A hydrophone's ceramic sits in oil, and this part keeps the oil in and the sea out while letting sound through. It fits on a steel nipple, 24 in diameter and 12 long, with two grooves 0.5 deep, and its mouth rests on the collar behind. From that collar the ceramic and its base reach 49 up, and are 18 across at the widest. A steel ferrule, 9 long, will be swaged over the mouth to 27.4 inside. Pressure is 300 bar on both sides, with the oil at most 1 bar higher. The hydrophone is filled from the nipple's end as it lies in a vacuum tank, so the vacuum is the same inside and outside. It must last five years in seawater; 150 are needed a year.

Sound has to cross the wall as if it were water, so the boot is clear polyurethane (TPU), moulded over a core pin. It must be a polyether grade, as polyester grades break down in water and may not last the five years. A simple two-part mould is enough, though 150 a year is few for one.

The boot is a closed thimble, 28 across the mouth and 99 long, with a domed tip. Filling from the nipple means it needs no bleed screw, and so no second leak path. The wall is 2 thick all over; with pressure balanced it only has to hold 1 bar. Inside and outside both narrow by 1 on the radius toward the dome, which lets the part off the core and out of the cavity.

The mouth is 24 inside, a plain fit on the nipple. The ferrule takes 0.3 off the wall and presses it toward the grooves. About 48 of oil lies beyond the ceramic.

The part in CadQuery (millimetres):

```python
"""Boot. Clear polyurethane, which lets sound through as water does. It is closed, and takes its oil through the nipple under vacuum."""

import math

import cadquery as cq

NIPPLE_D = 24
BOOT_D, BOOT_L, BOOT_DRAFT = 28, 99, 1
BOOT_WALL = (BOOT_D - NIPPLE_D) / 2


def boot_solid(d, length):
    dome_r = d / 2 - BOOT_DRAFT
    dome_z = length - dome_r
    mid = dome_r * math.sqrt(0.5)
    return (
        cq.Workplane("XZ")
        .moveTo(0, 0)
        .lineTo(d / 2, 0)
        .lineTo(dome_r, dome_z)
        .threePointArc((mid, dome_z + mid), (0, length))
        .close()
        .revolve(360, (0, 0), (0, 1))
    )


boot = boot_solid(BOOT_D, BOOT_L).cut(boot_solid(NIPPLE_D, BOOT_L - BOOT_WALL))

result = boot
```
